This part joins a driven wheel's hub to the track frame. There's one on each side of the machine, 120 a year.

Put the datum on the floor, under the centre of the turret. The wheel's axis is then at x = 288, y = 229.5, with y up and the frame toward -x. The frame is a hollow section 100 high, centred 25.5 above the axis. It ends 68 short of the axis, plus an end plate of 8. The part lies against its outboard face. The hub bolts on from outboard and the motor from inboard, with four M12 screws through both on a 125 circle, at 45 degrees. The motor's 80 mm pilot passes through into the hub. The motor's flange is 116 square.

Worst loads are 5.5 kN upward at the wheel, 107 outboard of the frame's face, and 860 N m of motor torque. The track's lugs run past 25 outboard of the frame's face. Mud and rubble get everywhere.

The wheel stands well outboard, so its load twists the part and the track's pull bends it across its thickness. A thick flat plate handles that and needs no bending: 20 mm S355, which stays 5 mm clear of the track's lugs.

Taken to mid-plate, the wheel's lever is 97 mm, which gives 5.5 × 97 = 530 N m of twist. Just past the frame's end the plate is about 150 mm high, and the shear there is roughly 30 MPa.

The motor's 860 N m, at the tyre's radius of 182.5 mm, pulls the track with at least 4.7 kN. On the same lever that bends the plate flatwise with 4.7 × 97 = 460 N m, or 46 MPa. In the plate's own plane, torque and wheel load add up to 860 + 5.5 × 60 = 1190 N m, or 16 MPa. Together with the shear that makes an equivalent stress of about 80 MPa. It's under a quarter of the plate's yield stress of 345 MPa, which leaves room for the track's own tension.

The outline is a band round two circles. The big one, 90 mm in radius on the wheel's axis, surrounds the hub bolts. The small one, 24 mm in radius, ends the plate 160 mm along the frame. Tapering to this toe lets the load pass into the beam gradually instead of at a square end.

The centre hole is 80.5 mm, so the motor's pilot locates in the hub and not in the plate. The four 13.5 mm holes are drilled after welding.

The motor's flange reaches 58 mm from the axis and the frame's end plate stands at 60 mm, so a fillet weld in that corner would hold the motor off the plate. The end plate's designer is therefore asked for a 5 mm bevel along its outboard edge, on the side toward the wheel. The weld goes into it and is ground flush with the end plate, which leaves the motor's flange 2 mm clear. This plate stays flat there. The end plate's model doesn't have this bevel yet.

CAD program (CadQuery, mm):

```python
"""Track plate, in side view with y up: the wheel's axis is at x = 288, y = 229.5, and the frame lies toward -x."""

import math
import cadquery as cq


def polar(origin, length, angle):
    return origin[0] + length * math.cos(math.radians(angle)), origin[1] + length * math.sin(math.radians(angle))


EDGE_BREAK = 0.3
CLEAR = {4: 4.5, 6: 6.6, 8: 9, 10: 11, 12: 13.5, 16: 17.5}  # ISO 273 clearance holes
PAD_BACK, PAD_TREAD = 15, 32  # from the pin line to the tyre and to the floor: a new tread stands 18 proud of the links' eyes
REAR_X = 288
REAR_TYRE = 370
TYRE_SQUEEZE = 2.5  # the tensioned track presses so far into the tyres, which are its spring
HUB_PCD = 125
HUB_BEARING = (50, 80, 20)
FRAME_THICK = 20
FRAME_BOSS = 90
FRAME_LAP, FRAME_TOE = 160, 24  # each wheel's plate is welded so far along the beam
BEAM_X = (-624, 220)
BEAM_Z = 255
REAR_Z = REAR_TYRE / 2 - TYRE_SQUEEZE + PAD_BACK + PAD_TREAD
REAR_WHEEL = (REAR_X, REAR_Z)


def band_outline(toe, toe_radius, boss, boss_radius):
    """The outline that a band takes round two circles."""
    dx, dy = boss[0] - toe[0], boss[1] - toe[1]
    heading = math.degrees(math.atan2(dy, dx))
    lean = math.degrees(math.acos((toe_radius - boss_radius) / math.hypot(dx, dy)))
    start = polar(toe, toe_radius, heading - lean)
    return (
        cq.Workplane("XY")
        .moveTo(*start)
        .lineTo(*polar(boss, boss_radius, heading - lean))
        .tangentArcPoint(polar(boss, boss_radius, heading + lean), relative=False)
        .lineTo(*polar(toe, toe_radius, heading + lean))
        .tangentArcPoint(start, relative=False)
        .close()
    )


plate = (
    band_outline((BEAM_X[1] - FRAME_LAP + FRAME_TOE, BEAM_Z), FRAME_TOE, REAR_WHEEL, FRAME_BOSS)
    .extrude(FRAME_THICK)
    .faces("|Z")
    .edges()
    .chamfer(EDGE_BREAK)
)

holes = (
    cq.Workplane("XY", origin=(*REAR_WHEEL, 0))
    .circle(HUB_BEARING[1] / 2 + 0.25)
    .polarArray(HUB_PCD / 2, 45, 360, 4)
    .circle(CLEAR[12] / 2)
    .extrude(FRAME_THICK)
)

result = plate.cut(holes)
```
